When a drone's arm folds, its power cable is pulled through a seal at the joint. Something inside the arm must hold the cable, so that the soldered end further out feels nothing.

The place is a straight opening through the arm's end fitting: 13 mm wide, 34 mm high, corners of 5.5 mm radius, about 32 mm long. The cable is 7.5 mm over its soft polyurethane jacket and runs 6 mm below the opening's centre. Both its ends are already fitted when this part goes on. Allow 30 N of pull.

The arm rises outward, so water inside runs down to this opening and must get past. Salt water, 0 to 40 °C. Quantity: 400 a year.

A block that fills the opening and is bonded to the cable does this without hardware. I cut it from 8 mm EPDM sheet, which stands salt water and needs no mould. A laser cuts the whole profile in one pass.

The outline matches the opening, 13 x 34 mm with 5.5 mm corners, and is bonded in. About 680 mm² of edge carries the 30 N at 0.04 MPa. The hole is 7 mm for a 7.5 mm cable, so the rubber grips the jacket all round, and it lies 6 mm below centre to keep the cable straight. That leaves 3 mm of rubber on each side.

The squeeze alone doesn't hold the cable. 0.25 mm on 3 mm of rubber is 8%, which at a modulus of 4 MPa presses with about 0.33 MPa. On 180 mm² of jacket, with a wet friction of 0.3, that holds some 18 N of the 30 N. So the jacket is bonded into the hole as well, over the full 8 mm, where 30 N makes 0.17 MPa. Few adhesives hold on EPDM, so I prime the hole and the outer edge, and use a cyanoacrylate made for rubber on both. It goes into the open hole just before the block is laid round the cable, and onto the edge just before the block is pushed in. It must stay out of the slit.

A 1 mm slit runs from the hole to the bottom edge. The block opens there and is laid round a cable that already has its ends on. Being at the lowest point, the slit also lets the arm's water through.

CAD program (build123d, mm):

```python
"""Cable grip. It is opened at its slit and laid round the arm's cable. The slit lies at the bottom and drains the arm."""

from build123d import *

POCKET_R = 5.5
ARM_CABLE_Z = -6
GRIP_T = 8
GRIP_HOLE = 7  # the cable's 7.5 mm jacket is bonded into it
GRIP_SLIT = 1
PLUG_BORE_W = 13
PLUG_BORE_H = 34

with BuildPart() as grip:
    with BuildSketch():
        RectangleRounded(PLUG_BORE_W, PLUG_BORE_H, POCKET_R)
        with Locations((0, ARM_CABLE_Z)):
            Circle(GRIP_HOLE / 2, mode=Mode.SUBTRACT)
            Rectangle(GRIP_SLIT, PLUG_BORE_H, align=(Align.CENTER, Align.MAX), mode=Mode.SUBTRACT)
    extrude(amount=GRIP_T)

result = grip.part
```
